Needed, 100 a year: the front cover of an exhibition robot's belly, which moves with the middle link of the waist. Heights count from the lean axis, which runs front to back. Below and inside it is the waist band, rounded to a radius of 111 mm about that axis at its sides and 80 mm deep in front; it tilts ±10° against this cover, and the gap at the sides should stay under 6 mm. Above, the chest's shell hangs over it, 106 mm to each side inside, and tilts ±10° about a cross axis 90 mm up. The rear half meets it on the plane through the lean axis, with M3 threads at ±69 mm, 56 mm up. Two drives behind it give off heat. Visitors see it from close by, and it carries no load but a touch.

I print it in nylon powder with a 3 mm wall and paint it. The shape is free-form with openings, and the number is too small for a mould.

The side of the hem sits where the waist band is round about the lean axis. At its outermost point the band therefore slides past at a nearly constant gap of about 5 mm, however far she leans. Farther forward a plain round hem with crests 27 mm up would miss the 6 mm: the gap would be about 7 mm with her upright, and about 9 mm at full lean beside the crests, 74 mm from the middle, where the band's top edge would sink some 5 mm below the hem and a fingertip would fit in. So the crests are only 17 mm up, and the band's top edge stays behind the hem. The hem's bead also reaches 2 mm farther inward from about 45 mm off the middle to some 25 mm short of the seam, and this growth fades out toward both. The widest gap is then some 107 mm off the middle. With her upright, the band passes 11.8 mm from the bead's centre there, the bead takes 4.5 + 2 = 6.5 mm of that, and 5.3 mm are left. At full lean the band's top edge is 11.8 mm off and a little lower, where the bead takes 6.3 mm, and 5.5 mm are left. At the narrowest place the band still has about 3 mm to pass. The hem dips in the middle and rises toward the sides, and a round bead of 4.5 mm radius stiffens it. A second bead crosses higher up. The top ends 110 mm above the axis and reaches inside the chest's shell where that hangs lowest.

Two curved slots and four small ports go through the wall and let warm air out.

Only two M3 screws hold the cover, each in a 9 mm post with a sunk head. Pads on these posts reach across the parting plane, so the screws clamp pad to post and the visible seam stays at 0.4 mm.

The model, in CadQuery:

```python
"""Abdomen front."""

import math
import cadquery as cq

BOTH = (1, -1)
FAR = 400  # beyond any shell
CLEAR = {2: 2.4, 3: 3.4, 4: 4.5, 5: 5.5, 6: 6.6, 8: 9, 10: 11}  # ISO 273
COUNTERBORE = {2: 4.4, 3: 6, 4: 7.5, 5: 9.5}
WALL = 3
SEAM = 0.2
RECESS = 1.2
SPLAY = 50  # the walls of a recess that wraps round a shell fan out from an upright line so far behind the seam, and leave no feather edge
POST_D = 9
POST_GRIP = 4
# Rows are (z, x0, x1, y0, y1, n): n is 2 for an ellipse and grows with the fullness of the section.
ABDOMEN_ROWS = ((-20, -125, 125, -93, 87, 2.3), (14, -120, 120, -89, 84, 2.3), (45, -111, 111, -86, 80, 2.3), (72, -104, 104, -83, 77, 2.3),
                (95, -97, 97, -79, 73, 2.3), (120, -90, 90, -72, 67, 2.3))
ABDOMEN_STEP = 20  # between sections
ABDOMEN_COUNT = 12  # points round a section
ABDOMEN_TOP, ABDOMEN_JOIN, BEAD_R = 110, (69, 56), 4.5
LOW_BEAD, HIGH_BEAD = (-3, 17, 14), (57, 78, 68)  # height in the middle, at the crest and at the side
HEM_GROWTH = 2  # inward, where the waist band draws back from the hem between its front and its sides
BEAD_CREST = 74
ABDOMEN_VENTS = ((((-60, 36), (-34, 10), (0, 5), (34, 10), (60, 36)), 4.5), (((-50, 86), (-32, 69), (0, 65), (32, 69), (50, 86)), 4))
ABDOMEN_PORTS = (((52, 38), (60, 47), (68, 37), (60, 32)), ((42, 93), (52, 92), (56, 103), (44, 103)))
ABDOMEN_PANEL = ((29.5, 36, 2), (33, 60, 3), (57.5, 56, 3), (56.5, 32, 2))


def even(rows, step):
    """Rows at even steps, on curves that pass through the given ones and never overshoot them."""
    spans = [math.hypot(b[0] - a[0], max(abs(v - u) for u, v in zip(a[1:5], b[1:5])) / 2) for a, b in zip(rows, rows[1:])]
    rates = [[(v - u) / h for u, v in zip(a, b)] for a, b, h in zip(rows, rows[1:], spans)]
    slopes = [rates[0], *([2 * p * q / (p + q) if p * q > 0 else 0 for p, q in zip(a, b)] for a, b in zip(rates, rates[1:])), rates[-1]]
    out, count = [], max(round(sum(spans) / step), 4)
    for i in range(count + 1):
        s, k = i * sum(spans) / count, 0
        while k < len(spans) - 1 and s > spans[k]:
            s, k = s - spans[k], k + 1
        t, h = s / spans[k], spans[k]
        out.append(tuple((1 + 2 * t) * (1 - t) ** 2 * a + t * (1 - t) ** 2 * h * p + t * t * (3 - 2 * t) * b + t * t * (t - 1) * h * q
                         for a, b, p, q in zip(rows[k], rows[k + 1], slopes[k], slopes[k + 1])))
    return out


FINE_ROWS = even(ABDOMEN_ROWS, 0.25)


def row_at(z):
    return min(FINE_ROWS, key=lambda row: abs(row[0] - z))


def ring(row):
    """The points of one section, starting behind."""
    z, x0, x1, y0, y1, n = row
    for k in range(ABDOMEN_COUNT):
        t = math.tau * (k + 0.5) / ABDOMEN_COUNT - math.pi
        r = (abs(math.sin(t)) ** n + abs(math.cos(t)) ** n) ** (-1 / n)
        yield cq.Vector((x0 + x1 + (x1 - x0) * r * math.sin(t)) / 2, (y0 + y1 - (y1 - y0) * r * math.cos(t)) / 2, z)


def loop(points):
    """A smooth closed wire through the points."""
    return cq.Wire.assembleEdges([cq.Edge.makeSpline(points, periodic=True, parameters=list(range(len(points) + 1)))])


def hull(depth=0):
    """The solid of the abdomen, or what lies deeper than depth under its skin."""
    grid, wires = [list(ring(row)) for row in even(ABDOMEN_ROWS, ABDOMEN_STEP)], []
    for k, points in enumerate(grid):
        below, above = grid[max(k - 1, 0)], grid[min(k + 1, len(grid) - 1)]
        normals = [(points[(i + 1) % ABDOMEN_COUNT] - points[i - 1]).cross(above[i] - below[i]).normalized() for i in range(ABDOMEN_COUNT)]
        rise = sum(n.z for n in normals) / ABDOMEN_COUNT
        sunk = [p - (cq.Vector(n.x, n.y, 0).normalized() * min((1 - rise * n.z) / math.hypot(n.x, n.y), 3) + cq.Vector(0, 0, rise)) * depth
                for p, n in zip(points, normals)]
        wires.append(loop(sunk))
    return cq.Workplane(obj=cq.Solid.makeLoft(wires))


def skin_y(x, z, side):
    """Where the skin lies in front of or behind a point."""
    _, x0, x1, y0, y1, n = row_at(z)
    return (y0 + y1 + side * (y1 - y0) * max(1 - abs((2 * x - x0 - x1) / (x1 - x0)) ** n, 0) ** (1 / n)) / 2


def polar(r, degrees):
    return r * math.cos(math.radians(degrees)), r * math.sin(math.radians(degrees))


def bead(height, radius, inward=lambda x, y: 0):
    """A round bead along the front; height gives its z for each x, and inward what its inner half has over the radius."""
    points = []
    for k in range(-1, 26):
        z, (across, deep) = height(0), polar(1, -7.5 * k)
        for _ in range(3):
            half, n = row_at(round(z))[2::3]
            x = half * across * (abs(across) ** n + abs(deep) ** n) ** (-1 / n)
            z = height(x)
        points.append(cq.Vector(x, skin_y(x, round(z), math.copysign(1, deep)), z))
    wires = []
    for k, p in enumerate(points):
        way = points[min(k + 1, len(points) - 1)] - points[max(k - 1, 0)]
        plane = cq.Plane(origin=p, xDir=way.cross(cq.Vector(0, 0, 1)), normal=way)
        section = [polar(radius, 45 * i) for i in range(8)]
        wires.append(loop([plane.toWorldCoords((u + max(u, 0) / radius * inward(p.x, p.y), v)) for u, v in section]))
    return cq.Workplane(obj=cq.Solid.makeLoft(wires))


def wave(middle, crest, side):
    ease = lambda t: (1 - math.cos(math.pi * min(t, 1))) / 2
    return lambda x: middle + (crest - middle) * ease((abs(x) / BEAD_CREST) ** 1.4) + (side - crest) * ease(max(abs(x) - BEAD_CREST, 0) / 50)


def hem_growth(x, y):
    """Fades out toward the middle, and toward the seam, where the hem meets the back half's."""
    fade = lambda way, start, length: min(max((way - start) / length, 0), 1)
    return HEM_GROWTH * fade(abs(x), 30, 15) * fade(-y, 10, 10)


def splayed(points):
    """From corners (x, z, radius) on the seam, out through the front; it widens in x as it goes."""
    face = cq.Face.makeFromWires(cq.Wire.makePolygon([cq.Vector(x, z, 0) for x, z, _ in points], close=True))
    for x, z, radius in points:
        face = face.fillet2D(radius, cq.NearestToPointSelector((x, z, 0)).filter(face.Vertices()))
    section = lambda k: face.outerWire().transformGeometry(cq.Matrix([[k, 0, 0, 0], [0, 0, -1, (1 - k) * SPLAY], [0, 1, 0, 0]]))
    return cq.Workplane(obj=cq.Solid.makeLoft([section(1), section(3)], True))


def stroke(points, width):
    """A narrow slot along a flowing line of five points, out through the front."""
    spots = [cq.Vector(x, z, 0) for x, z in points]
    across = [(spots[min(k + 1, len(spots) - 1)] - spots[max(k - 1, 0)]).normalized().cross(cq.Vector(0, 0, width / 2)) for k in range(len(spots))]
    there = [p + n for p, n in zip(spots, across)]
    back = [p - n for p, n in zip(spots, across)][::-1]
    profile = cq.Workplane("XZ")
    for (a, b, c, d, e), end in ((there, back[0]), (back, there[0])):
        bc, cd = (b + c) * 0.5, (c + d) * 0.5
        profile = profile.bezier([a, b, bc]).bezier([bc, c, cd]).bezier([cd, d, e]).lineTo(end.x, end.y)
    return profile.close().extrude(FAR)


def rods(points, d, y0=0, length=FAR):
    """Round bars from y0 toward the front."""
    return cq.Workplane("XZ", origin=(0, y0, 0)).pushPoints(points).circle(d / 2).extrude(length)


screws = [(s * ABDOMEN_JOIN[0], ABDOMEN_JOIN[1]) for s in BOTH]

# the shell above its hem, hollowed round the screw posts
hem = [(x, wave(*LOW_BEAD)(x) + 1) for x in range(-130, 131, 10)]
extent = (
    cq.Workplane("XZ", origin=(0, 30, 0))
    .spline(hem)
    .lineTo(130, ABDOMEN_TOP)
    .lineTo(-130, ABDOMEN_TOP)
    .close()
    .extrude(FAR + 30)
)
shell = hull().intersect(extent, clean=False)
shell = shell.cut(hull(WALL).cut(rods(screws, POST_D), clean=False), clean=False)

# recessed panels
core = hull(RECESS)
for s in BOTH:
    panel = splayed([(s * x, z, radius) for x, z, radius in ABDOMEN_PANEL])
    shell = shell.cut(panel.cut(core, clean=False), clean=False)

# beads, trimmed at the seam
front = cq.Workplane("XZ", origin=(0, -SEAM, 0)).rect(2 * FAR, 2 * FAR).extrude(FAR)
shell = (
    shell
    .union(bead(wave(*LOW_BEAD), BEAD_R, hem_growth), clean=False)
    .union(bead(wave(*HIGH_BEAD), BEAD_R), clean=False)
    .intersect(front, clean=False)
)

# screw posts and wells
shell = (
    shell
    .union(rods(screws, POST_D - 1, SEAM, 3 * SEAM), clean=False)
    .cut(rods(screws, CLEAR[3], 1), clean=False)
    .cut(rods(screws, COUNTERBORE[3] + 0.2, -POST_GRIP), clean=False)
)

# vents and ports
for points, width in ABDOMEN_VENTS:
    shell = shell.cut(stroke(points, width), clean=False)
for port in ABDOMEN_PORTS:
    for s in BOTH:
        shell = shell.cut(cq.Workplane("XZ").polyline([(s * x, z) for x, z in port]).close().extrude(FAR), clean=False)

result = shell
```
